Solder wire leaves a feeder through this part and enters a flexible tube on its way to the iron.

- Datum: the feeder body's underside, z up, all on the wire's axis; mm.
- Body: an 8 mm bore from z = 0 to 18. A hand-turned M4 screw presses from the side at z = 10.
- Above: a sensor's guide tube, bore 1.5, ends at z = 18.
- Below: a tube fitting with an M5 inside thread, 6 deep, whose face seats at z = -2. The tube has a 1.5 bore.
- Wire 0.6 to 1.2 thick, soft, pushed with up to 20 N. It must enter by itself when a new reel is threaded, and not buckle.
- The guide is pulled out downward to clear a jam.
- Make 300 a year.

Soft wire under 20 N buckles wherever it has room, yet a new end must find its way in. The bore therefore has two sizes. The top 1 mm is 2.5 mm wide and catches an end that leaves the sensor slightly off centre. Below, 1.5 mm guides it closely and continues at the tube's own bore, without a step.

The change between them is simply the cone that the larger drill leaves, so the funnel costs no extra tool. The 1.5 mm hole is about 25 mm long, and is drilled in pecks from the threaded end with a long-series drill.

The wide part is so short because of the thinnest wire. Under 20 N a 0.6 mm wire bears 20 / 0.283 = 71 MPa, but solder yields at about 40 MPa. In a wide part 10 mm long it could therefore fold, from about 11 N, into the 1.9 mm of room beside it. The 2.5 mm bore ends at z = 17, so that mouth and cone together are only about two thicknesses of this wire deep, and the 1.5 mm hole below leaves 0.9 mm beside it.

That takes away the room for a fold, which needs three thicknesses or 1.8 mm, but not the stress. Above 11 N the 0.6 mm wire still yields, and can swell and wave in the narrow hole until it sticks. For this wire the feed motor's current must therefore also be set so low that it stalls at about 10 N, and a trial must show that this still pushes the wire through the tube. Wire of 0.8 mm is just at its yield under the full 20 N, with 20 / 0.503 = 40 MPa, so for it the motor must stall at about 16 N, or 32 MPa, and be tried in the same way. Wire from 1 mm up bears the full 20 N, at 20 / 0.785 = 25 MPa or less.

The body is 7.95 mm in diameter and slides in the 8 mm bore. It fills the bore up to the sensor's tube, so no open gap is left there. It stands out 2 mm below, where the fitting meets its shoulder. The M5 stud is 6 mm long: 4.5 mm of thread and, at the shoulder, an undercut 1.5 mm wide and 3.8 mm in diameter, which lets the fitting seat fully.

It is turned from 6061-T6 bar and anodised.

The model, in CadQuery:

```python
"""Outlet guide. The feed tube's fitting goes on its thread; the drill's cone leads the wire into the narrow bore."""

import math
import cadquery as cq

UNDERCUT = {5: (3.8, 1.5), 6: (4.6, 2)}  # behind a turned thread: diameter, width
OUTLET_FITTING = (5, 6, 8, 18)
FEEDER_POCKET_Z = (18, 95)
WIRE_BORE = 1.5
OUTLET_D = 8
OUTLET_BORE = 2.5
OUTLET_Z = (-2, 17)  # shoulder, and end of the wide mouth, which is too short for thin wire to fold in
DRILL_POINT = 118


def turned(profile):
    """Revolves a closed profile of (diameter, z) about z."""
    points = [(d / 2, z) for d, z in profile]
    return cq.Workplane("XZ").polyline(points).close().revolve(360, (0, 0, 0), (0, 1, 0))


def stud(body, thread, length):
    """A turned thread below the body, with its undercut at the shoulder."""
    neck, width = UNDERCUT[thread]
    return (
        body.faces("<Z").workplane().circle(neck / 2).extrude(width)
        .faces("<Z").workplane().circle(thread / 2).extrude(length - width)
    )


(shoulder, step), (thread, length), top = OUTLET_Z, OUTLET_FITTING[:2], FEEDER_POCKET_Z[0]
cone = (OUTLET_BORE - WIRE_BORE) / 2 / math.tan(math.radians(DRILL_POINT / 2))

body = cq.Workplane("XY").workplane(offset=shoulder).circle((OUTLET_D - 0.05) / 2).extrude(top - shoulder)
bore = turned([(0, top), (OUTLET_BORE, top), (OUTLET_BORE, step), (WIRE_BORE, step - cone), (WIRE_BORE, shoulder - length), (0, shoulder - length)])

result = stud(body, thread, length).cut(bore)
```
